This is the left half of a toy horse's hollow body, which carries two legs, a gear train and a motor. Measure from the output shaft's axis at the seam: x to the tail, y up, z outward. The right half has 1.8 mm sockets at (-41, 26.5), (-18.4, -3) and (11.5, 7.4). Its 2 x 7 mm tapping screws enter at (-26.7, 18.3) and (21, 2.4), heads seated 3.3 and 2 mm beyond the seam. Legs with 3.8 mm eyes swing at (±16, 0), the fore leg from z 8.4 to 13.1 and the hind from 11.3 to 17.75. A 3 mm bored sleeve keeps the fore leg on, a 1.8 mm headed pin the hind. Inside are a turning 2 mm shaft, a fixed 1.2 mm idler 8.2 mm away at 193 degrees, and a 6 x 15.6 mm motor rising from it at 129 degrees, axis at z -1. A 12 mm saddle sits on top, with 2.8 mm lugs through the flank at (±4.5, 8.5), and a wing's 2.8 mm stem swings through the flank between them. A stand's stalk carries the horse by a tongue, 3.4 mm along and 2.4 mm across the seam, which enters the belly at x 15.5 and ends at y -1.6. The rump's screw clamps the tail's 2 mm eye. Two 0.7 mm leads leave at (9.5, 12.4) and a 0.9 mm rein at (-44.6, 17). Leg loads are about 1 N; 100,000 a year.

So many seats in one piece, at this volume, call for injection moulding, and ABS gives the crush fits some toughness. The shell has 1.2 mm walls and a flank 6.6 mm high, which leaves 5.4 mm inside.

The leg posts are cones, cored from inside so that they don't sink, and end in 3.6 mm journals. The fore post carries a six-sided peg for the sleeve. The hind post has a hole for the pin. The fore post's core reaches to 3.58 mm from the motor's axis, so the motor's front stop beside it has its outer side only 3.4 mm off the axis. With its draft it stands out to 3.45 mm at the root, which clears the core by 0.1 mm. At 3.8 mm, like the stop on the other side, it would stand out to 3.85 mm, and 0.27 mm of it would lie across the core's mouth and trap the core.

The output shaft turns in a 2.1 mm bore. Three small ribs, 0.04 mm tight, hold the idler still. Cross ribs grip the motor, 0.09 mm under its diameter, and set how deep its pinion meshes with the crown gear on the idler. Stops at its front keep the pinion over that gear's teeth.

Three pegs line up the halves. The neck's screw boss reaches 0.8 mm across the seam, which gives 0.8 + 7 - 3.3 = 4.5 mm of screw, over two diameters. The saddle's opening has 3 degrees of draft, because the two mould halves shut on each other there.

The model, in CadQuery:

```python
"""Body left."""

import math
import cadquery as cq

WALL = 1.2
DRAFT = 1
FIT_DRAFT = 0.6
SHUT_OFF = 3  # draft of the saddle's seat, where the mould's halves shut on each other
TIGHT = 0.09  # a peg's crush lands are this much over its hole
FIRM = 0.14  # the same where it keeps moving pieces on: still tight with peg and hole each 0.05 off
LAND = 6  # degrees of the round that each land keeps
RIB_R, RIB_ROOM = 0.3, 0.1  # crush ribs in a bore that takes a steel shaft, and the room between them
IDLER_CRUSH = 0.04
END_PLAY = 0.15
LEAD_IN = 0.3
JOURNAL = 3.6
PEG_HOLE = 1.8
PIVOT_X = 16
FORE, HIND = -1, 1
LEG_LINK_T = 2
UPPER_LINK_T = 1.5
LOWER_LINK_T = 1.8
LOWER_HUB_T = 2.6
LEG_GAP = LEG_LINK_T / 2 + END_PLAY
LEG_HALF = LEG_GAP + WALL
CRANK_FACE = 13.1  # the collar of the crank pin
UPPER_Z = {FORE: CRANK_FACE + END_PLAY + UPPER_LINK_T / 2, HIND: CRANK_FACE + 2 * END_PLAY + 1.5 * UPPER_LINK_T}
LOWER_Z = {HIND: UPPER_Z[HIND] + (UPPER_LINK_T + LOWER_LINK_T) / 2 + END_PLAY}
LEG_Z = {FORE: CRANK_FACE - LEG_HALF, HIND: LOWER_Z[HIND] - LOWER_HUB_T / 2 - END_PLAY - LEG_HALF}
THIGH_GAP = UPPER_Z[HIND] + UPPER_LINK_T / 2 + END_PLAY - LEG_Z[HIND]
TOP_PIN_Z = {HIND: LEG_Z[HIND] + THIGH_GAP + WALL}
POST_END = {FORE: LEG_Z[FORE] + LEG_HALF + END_PLAY, HIND: TOP_PIN_Z[HIND] + END_PLAY}
PIN_LENGTH = 2.9
SLEEVE_HOLE, SLEEVE_PEG = 3, 3
CRANK_HUB, CRANK_HUB_Z = 4.3, 7.8
BARREL = [(-25, 7.6), (-24.3, 2.6), (-23.3, -2.2), (-21.3, -5.7), (-17, -8.1), (-10.7, -10.3), (-4, -11), (3, -9.8), (9, -7.9), (14, -6.7), (19.3, -5.7), (23.3, -2.4), (25, 3.4), (23.8, 8.6), (19.8, 11.8), (14.3, 12.9), (8, 12.6), (0, 12.5), (-6, 13.3), (-11, 14.6), (-17, 14.1), (-22.4, 11.8)]
BARREL_H, BARREL_EDGE = 6.6, 2.8
NECK = [(-20.3, 26.3), (-26, 30.3), (-31.7, 32.9), (-37, 34), (-41.3, 32.8), (-44.3, 29.8), (-46.1, 26.6), (-48.4, 23.2), (-50.4, 19.8), (-49.6, 16.9), (-46.8, 15.9), (-43.2, 18), (-40.2, 19.7), (-37.2, 20.4), (-34.6, 20.9), (-32.2, 19.4), (-29.6, 15.7), (-26.6, 10.2), (-23.4, 4.8), (-18, 1.5), (-11, 3), (-7.6, 8), (-8.6, 13), (-11.7, 17), (-15.7, 21.8)]
NECK_H, NECK_SLOPE, NECK_EDGE = 6.2, (0.04, 0), 1.6  # height over the crank axis; it narrows toward the muzzle
BROW = [(-46.7, 26.4), (-45.6, 24.9), (-42.6, 25.1), (-39.6, 26.8), (-38.2, 30), (-38.5, 33.2), (-39.4, 35.2), (-40.7, 36.9), (-42.1, 36.8), (-42.6, 34.6), (-43.2, 32.4), (-45.2, 30)]
BROW_RAISE, BROW_EDGE = 0.5, 0.6
EAR_ROOT, EAR_ANGLE, EAR_GAP = (-40.6, 33.4), 18, 4.8
HALTER = [((-50, 24), (-42.2, 17.2)), ((-44.3, 19.4), (-36.4, 26.4)), ((-36, 35.4), (-36.6, 19))]
HALTER_RINGS = [(-44.4, 19.6), (-36.4, 26.4)]
HALTER_W, HALTER_RAISE, RING_D = 1.4, 0.25, 2.6
BODY_LEAN = 0.16  # draft of the rim, over its height
POST_FOOT = 5.4
BODY_PEGS = [(-41, 26.5), (-18.4, -3), (11.5, 7.4)]
NECK_SCREW, RUMP_SCREW = (-26.7, 18.3), (21, 2.4)
SCREW_D, SCREW_LENGTH, SCREW_HEAD = 2, 7, 3.8
SCREW_SEATS = {NECK_SCREW: 3.3, RUMP_SCREW: 2}
NECK_BOSS_REACH = 0.8  # the left boss crosses the seam, for two diameters of thread
STALK_X, STALK_TOP = 15.5, -1.6
BELLY_AT_STALK = -6.85
STALK_TONGUE = (3.4, 2.4)
LATCH_WINDOW, LATCH_Y = (1.6, 1.1), 5.5
REIN_AT, REIN_ANGLE = (-44.6, 17), 35
LEAD_EXIT = (9.5, 12.4)
TAIL_H = 2
TAIL_EYE_H = 1
TAIL_EXIT, TAIL_EXIT_ANGLE = (23.2, 7.6), 58
STEM_W = 2.8
SADDLE_X = 6
LUG_X = 4.5
LUG_Y = 8.5
LUG_D = 2.8
MODULE = 0.4
IDLER_PINION_TEETH, WHEEL_TEETH = 9, 32
CENTRES = MODULE * (IDLER_PINION_TEETH + WHEEL_TEETH) / 2
IDLER_ANGLE = 193
IDLER_D = 1.2
IDLER_END = 5.7
SHAFT_D = 2
SHAFT_PLAY = 0.1
IDLER_FLOAT = 0.1  # at each face of the two gears on the idler
SHAFT_CATCH = 0.4  # lead-in of a bore that comes over a shaft
GATE_STUB = 0.5
INSIDE = BARREL_H - WALL
CROWN_Z = (-4.4, -4.2, -3.25, -2.3, 0.05)  # hub, back, roots, tips, pinion's end
THIRD_Z = (CROWN_Z[4] + IDLER_FLOAT, 1.75, 2.7, 4.45)
MOTOR_ANGLE, MOTOR_Z = 129, -1
MOTOR_D = 6
MOTOR_LENGTH = 15.6
MOTOR_FACE = 7.4  # from the idler's axis
MOTOR_ROOM, CRADLE_TIGHT = (0.05, 0.3), 0.09  # before and behind the can, and the ribs' squeeze
CRADLES = (9, 21.8)

UP = cq.Vector(0, 0, 1)
SECTIONS = 12  # steps of a pillow's wall from rim to top


def polar(radius, angle):
    return cq.Vector(radius * math.cos(math.radians(angle)), radius * math.sin(math.radians(angle)), 0)


IDLER = polar(CENTRES, IDLER_ANGLE)


def placed(tool, at, angle=0):
    return tool.rotate((0, 0, 0), (0, 0, 1), angle).translate(cq.Vector(at))


def on_motor(tool):
    """Places a tool whose x runs from the idler up the motor's axis."""
    return placed(tool, IDLER, MOTOR_ANGLE)


def normals(points):
    """Unit vectors to the left of a closed run of points."""
    run = [cq.Vector(p) for p in points]
    ways = [(b - a) * (1 / (b - a).Length ** 2) for a, b in zip(run, run[1:] + run[:1])]
    return [UP.cross(a + b).normalized() for a, b in zip(ways[-1:] + ways, ways)]


def spans(points, inset=0, z=0, slope=(0, 0)):
    """Control points of each span of a smooth anticlockwise outline, set in by inset, on a plane through z."""
    knots = [(cq.Vector(p) + n * inset, n.cross(UP)) for p, n in zip(points, normals(points))]
    outline = []
    for (a, u), (b, v) in zip(knots, knots[1:] + knots[:1]):
        reach = (b - a).Length * 0.34
        outline.append([cq.Vector(p.x, p.y, z + slope[0] * p.x + slope[1] * p.y) for p in (a, a + u * reach, b - v * reach, b)])
    return outline


def on_bezier(points, t):
    a, b, c, d = points
    s = 1 - t
    return a * s**3 + b * (3 * s * s * t) + c * (3 * s * t * t) + d * t**3


def section(outlines, t):
    """The closed outline at t on the way from the first outline to the last."""
    return cq.Wire.assembleEdges([cq.Edge.makeBezier([on_bezier(column, t) for column in zip(*net)]) for net in zip(*outlines)])


def pillow(points, height, edge, wall=0, slope=(0, 0), lean=0.07):
    """A drafted solid on an outline, rounding over into its top; wall gives the room inside it."""
    edge -= 0.7 * wall
    profile = ((0, 0), (lean, 0.8), (lean + 0.05 * edge, 0.97), (edge, 1))
    outlines = [spans(points, wall + inset, rise * (height - wall), [rise * v for v in slope]) for inset, rise in profile]
    solid = cq.Solid.makeLoft([section(outlines, k / SECTIONS) for k in range(SECTIONS + 1)])
    return cq.Workplane(obj=solid.copy())  # the copy gives each span a surface of its own


def block(x0, x1, y0, y1, z0, z1, draft=0):
    """A block that narrows from z0 to z1 by its draft."""
    less = abs(z1 - z0) * math.tan(math.radians(draft))
    return (
        cq.Workplane("XY", origin=((x0 + x1) / 2, (y0 + y1) / 2, z0))
        .rect(x1 - x0, y1 - y0)
        .workplane(offset=z1 - z0)
        .rect(x1 - x0 - 2 * less, y1 - y0 - 2 * less)
        .loft(ruled=True)
    )


def turned(at, *steps):
    """A round feature along z through (diameter, z) steps."""
    outline = [(0, steps[0][1]), *((d / 2, z) for d, z in steps), (0, steps[-1][1])]
    return cq.Workplane("XZ").polyline(outline).close().revolve(360, (0, 0), (0, 1)).translate(cq.Vector(at))


def tip(d, z0, z1, lead=LEAD_IN):
    """Steps of a peg from z0 that ends at z1 with a lead-in."""
    return (d, z0), (d, z1 - math.copysign(lead, z1 - z0)), (d - 1.2 * lead, z1)


def mouth(d, z0, z1, lead=0.15):
    """Steps of a hole that opens at z0 with a lead-in."""
    return (d + 2 * lead, z0), (d, z0 + math.copysign(lead, z1 - z0)), (d, z1)


def relieved(d, z0, z1):
    """Steps of a bore whose mouth at z0 has room for the gate's stub on the gear that runs against it."""
    return (d + 2 * SHAFT_CATCH, z0), *mouth(d, z0 + math.copysign(GATE_STUB, z1 - z0), z1, SHAFT_CATCH)


def spigot(d, z0, z1, lead=0.2):
    """Steps of a long peg along the mould's pull: d at its middle, drafted, with a lead-in at z1."""
    more = abs(z1 - z0) * math.tan(math.radians(FIT_DRAFT))
    return (d + more, z0), (d - more, z1 - math.copysign(lead, z1 - z0)), (d - more - 1.2 * lead, z1)


def socket(d, z0, z1):
    """Steps of a deep hole that opens at z0: straight as far as a pin reaches, then drafted."""
    grip = z0 + math.copysign(PIN_LENGTH, z1 - z0)
    return *mouth(d, z0, grip), cone(d, grip, z1, FIT_DRAFT)[1]


def peg(at, hole, z0, z1, tight=TIGHT):
    """A peg with six flats: the narrow lands between them crush in the round hole, which spares its wall."""
    flats = (hole + tight) * math.cos(math.radians(30 - LAND / 2))
    hexagon = cq.Workplane("XY", origin=(0, 0, min(z0, z1) - 1)).polygon(6, 2 * flats / math.sqrt(3)).extrude(abs(z1 - z0) + 2)
    return turned((0, 0), *tip(hole + tight, z0, z1, 0.25)).intersect(hexagon).translate(cq.Vector(at))


def crush_ribs(at, shaft, crush, angles, z0, z1):
    """Round ribs, pointed toward the mouth at z0, that grip a steel shaft and spare the wall round it."""
    steps = (RIB_R, z0), (2 * RIB_R, z0 + math.copysign(RIB_R / 2, z1 - z0)), (2 * RIB_R, z1)
    return [turned(at + polar(shaft / 2 + RIB_R - crush, angle), *steps) for angle in angles]


def cone(d, z0, z1, draft=DRAFT):
    """Steps of a drafted round, d across at z0, that narrows toward z1."""
    return (d, z0), (d - 2 * abs(z1 - z0) * math.tan(math.radians(draft)), z1)


def body_forms(wall=0):
    return pillow(BARREL, BARREL_H, BARREL_EDGE, wall, lean=BODY_LEAN), pillow(NECK, NECK_H, NECK_EDGE, wall, NECK_SLOPE, BODY_LEAN)


def neck_height(x):
    return NECK_H + NECK_SLOPE[0] * x


def body_shell():
    barrel, neck = body_forms()
    brow = pillow(BROW, NECK_H + BROW_RAISE, BROW_EDGE, slope=NECK_SLOPE, lean=0.12)
    straps = cq.Workplane("XY", origin=(0, 0, -1)).pushPoints(HALTER_RINGS).circle(RING_D / 2).extrude(BARREL_H + 1)
    for (x0, y0), (x1, y1) in HALTER:
        length = math.hypot(x1 - x0, y1 - y0)
        plane = cq.Plane(origin=((x0 + x1) / 2, (y0 + y1) / 2, -1), xDir=(x1 - x0, y1 - y0, 0), normal=(0, 0, 1))
        straps = straps.union(cq.Workplane(plane).rect(length, HALTER_W).extrude(BARREL_H + 1))
    halter = pillow(NECK, NECK_H, NECK_EDGE, -HALTER_RAISE, NECK_SLOPE, BODY_LEAN).intersect(straps)
    shell = barrel.union(neck).union(brow).union(halter)
    for room in body_forms(WALL):
        shell = shell.cut(room)
    return shell


def stalk_seat():
    length, width = STALK_TONGUE
    return block(STALK_X - length / 2, STALK_X + length / 2, BELLY_AT_STALK - 1, STALK_TOP + 0.1, 0, width / 2 + 0.03)


def rim_notches():
    """Openings in the seam: for tail, stalk, rein and leads, and between the ears."""
    tail = placed(block(-2.6, 2.6, -3.1, 3.1, 0, TAIL_H + 0.1, DRAFT), TAIL_EXIT, TAIL_EXIT_ANGLE)
    return [
        tail.cut(turned(RUMP_SCREW, (SCREW_HEAD + 2.4, TAIL_EYE_H), (SCREW_HEAD + 2.4, 3))),
        stalk_seat(),
        placed(block(-0.7, 0.7, -1.6, 1.8, 0, 1.1), REIN_AT, REIN_ANGLE),
        placed(block(-1.4, 1.4, -1.8, 1.2, 0, 1), LEAD_EXIT),
        placed(block(-3.6, 3.2, 0, 5, 0, EAR_GAP / 2, 3), EAR_ROOT, EAR_ANGLE),
    ]


def body_windows():
    """Openings from outside: the saddle's seat."""
    seat, stem = SADDLE_X + 0.1, STEM_W / 2 + 0.3
    windows = [block(-seat, seat, LUG_Y + 1.2, 18, 0, BARREL_H + 1, -SHUT_OFF), block(-stem, stem, 5, LUG_Y + 2, INSIDE - 0.1, BARREL_H + 1)]
    windows += [turned((x, LUG_Y), (LUG_D + 0.1, INSIDE - 0.1), (LUG_D + 0.1, BARREL_H + 1)) for x in (-LUG_X, LUG_X)]
    length, height = LATCH_WINDOW
    windows += [block(x - length / 2, x + length / 2, LATCH_Y - height / 2, LATCH_Y + height / 2, INSIDE - 0.1, BARREL_H + 1) for x in (-LUG_X, LUG_X)]
    return windows


half = body_shell()

# Pivot posts of the legs, cored from inside
for end in (FORE, HIND):
    at, foot = (end * PIVOT_X, 0), LEG_Z[end] - LEG_HALF - END_PLAY
    half = half.union(turned(at, *cone(POST_FOOT, INSIDE + 0.5, foot, 2), *spigot(JOURNAL, foot, POST_END[end])))
    half = half.cut(turned(at, *cone(POST_FOOT - 2 * WALL, INSIDE - 0.01, foot - WALL, 2)))
half = half.union(peg((-PIVOT_X, 0), SLEEVE_HOLE, POST_END[FORE], POST_END[FORE] + SLEEVE_PEG, FIRM))
half = half.cut(turned((PIVOT_X, 0), *socket(PEG_HOLE, POST_END[HIND], POST_END[HIND] - PIN_LENGTH - 0.5)))

# Bearings of the output shaft and the idler: both stand in the left half, and the right one closes over them
half = half.union(turned((0, 0), *cone(CRANK_HUB + 0.6, INSIDE + 0.5, CRANK_HUB_Z - END_PLAY)))
half = half.cut(turned((0, 0), *relieved(SHAFT_D + SHAFT_PLAY, INSIDE, CRANK_HUB_Z)))
face = THIRD_Z[3] + IDLER_FLOAT
half = half.union(turned(IDLER, (IDLER_D + 2, INSIDE + 0.5), (IDLER_D + 2, face + 0.55), (IDLER_D + 0.9, face)))
half = half.cut(turned(IDLER, (IDLER_D + 0.3, face), *cone(IDLER_D + RIB_ROOM, face + 0.1, IDLER_END)))
for rib in crush_ribs(IDLER, IDLER_D, IDLER_CRUSH, (0, 120, 240), face + 0.12, IDLER_END + 0.1):
    half = half.union(rib)

# Motor cradle: its ribs grip the can and set the mesh, the front stops keep the pinion over the crown gear's teeth, and the rear one leaves room for a long can
front, back, radius = MOTOR_FACE - MOTOR_ROOM[0], MOTOR_FACE + MOTOR_LENGTH + MOTOR_ROOM[1], (MOTOR_D - CRADLE_TIGHT) / 2
ribs = [block(x - 0.5, x + 0.5, -4.2, 4.2, 0, top, -0.5) for x, top in zip(CRADLES, (INSIDE + 0.4, 4.6))]
ribs += [block(MOTOR_FACE - 1, CRADLES[0], *ys, 0, INSIDE + 0.4, -0.5) for ys in ((2.4, 3.4), (-3.8, -2.4))]  # the first keeps clear of the fore post's core
ribs.append(block(CRADLES[1], back + 2.4, 1.2, 2.4, 0, 4.5, -0.5))
for rib in ribs:
    half = half.union(on_motor(rib))
lip = radius - 0.3
pocket = [
    cq.Workplane("YZ", origin=(front, 0, MOTOR_Z)).circle(radius).extrude(back - front),
    block(front, back, -lip, lip, 0.5, -0.1, -35),
]
for tool in pocket:
    half = half.cut(on_motor(tool))

# Rib that steadies the stalk's tongue
half = half.union(block(STALK_X - 2.9, STALK_X + 2.9, STALK_TOP - 1.6, STALK_TOP - 0.5, 0, INSIDE + 0.4, -0.5))

# Pegs on the left, sockets on the right
for at in BODY_PEGS:
    root = (BARREL_H if at[1] < 15 else neck_height(at[0])) - WALL / 2
    half = half.union(turned(at, *cone(2.8, 0, root, -DRAFT))).union(peg(at, PEG_HOLE, 0, -2.2))

# Screw bosses; the rump's pair clamps the tail
for at, seat in SCREW_SEATS.items():
    face, root = (TAIL_EYE_H, INSIDE + 0.1) if at == RUMP_SCREW else (-NECK_BOSS_REACH, neck_height(at[0]) - WALL / 2)
    half = half.union(turned(at, *cone(2.1 * SCREW_D, face, root, -DRAFT)))
    half = half.cut(turned(at, *socket(0.8 * SCREW_D, face, SCREW_LENGTH - seat + 0.5)))

for tool in rim_notches() + body_windows():
    half = half.cut(tool)

result = half
```
